An electrical compartment in a welding cabin, a welded box 700 mm wide and 650 mm high with 2 mm steel walls, needs a frame round its open front for a flat cover to seal against. The cover closes on a 3 mm foam gasket that must be squeezed to 2 mm and keep out conductive grinding dust; it is held by 4.8 mm sheet-metal screws and comes off for service. Fitters have to pass units of up to 300 × 50 mm and 125 × 250 mm through the opening and reach every terminal behind it, in 30 compartments a year.

The frame has two jobs that pull apart: a broad face for the gasket and a wide opening for hands. A border of 35 mm leaves an opening of 630 × 580 mm, which passes every unit with room to work. It also gives the foam about 15 mm on each side of a screw, so dust has a long way to go past one.

The frame is one flat piece of 2 mm DC01, cut by laser and welded to the front edges of the box. Cutting it whole leaves no joints across the sealing face, as four strips would. The opening's corners have a 10 mm radius, which spares hands and cables.

Twenty 3.8 mm holes let the 4.8 mm screws cut their own thread in the sheet. They lie on the middle of the border: one in each corner and four between on every side, 133 mm apart along the top and bottom and 123 mm apart up the sides.

The seal sets their number. Even a soft foam that takes 0.02 N/mm² to squeeze to 2 mm pushes with 0.7 N on each millimetre of the border. With only six screws, up to 450 mm apart, a 35 mm strip of the flat 2 mm steel cover, held at both ends, would bow 0.7 × 450⁴ / (384 × 210,000 × 23.3) = 15 mm. The foam has only 1 mm to give, so even with the help of the sheet beside the strip it would be left almost loose midway between screws, and dust could pass. Over 133 mm the same strip bows about 0.1 mm, and the foam keeps about 0.9 mm of its squeeze. The designers of the gasket and the cover are asked for 5.5 mm holes in the same 20 places.

The part in CadQuery (millimetres):

```python
"""Cabinet rim."""

import cadquery as cq

SHEET = 2
CABINET_W = 700
CABINET_H = 650
CABINET_LIP = 35
PILOT = 3.8
# Six along every side, corners included: further apart, the cover would bow off the gasket.
COVER_SCREWS = [(x * (CABINET_W - CABINET_LIP) / 10, CABINET_H / 2 + z * (CABINET_H - CABINET_LIP) / 10)
                for x in range(-5, 6, 2) for z in range(-5, 6, 2) if 5 in (abs(x), abs(z))]


def make_cabinet_rim(hole, t):
    """The frame round the opening. The gasket has the same outline, with its own hole size and thickness."""
    opening = (
        cq.Workplane("XY")
        .center(0, CABINET_H / 2)
        .rect(CABINET_W - 2 * CABINET_LIP, CABINET_H - 2 * CABINET_LIP)
        .extrude(-t)
        .edges("|Z")
        .fillet(10)
    )
    screws = cq.Workplane("XY").pushPoints(COVER_SCREWS).circle(hole / 2).extrude(-t)
    return (
        cq.Workplane("XY")
        .center(0, CABINET_H / 2)
        .rect(CABINET_W, CABINET_H)
        .extrude(-t)
        .cut(opening)
        .cut(screws)
    )


result = make_cabinet_rim(PILOT, SHEET)
```
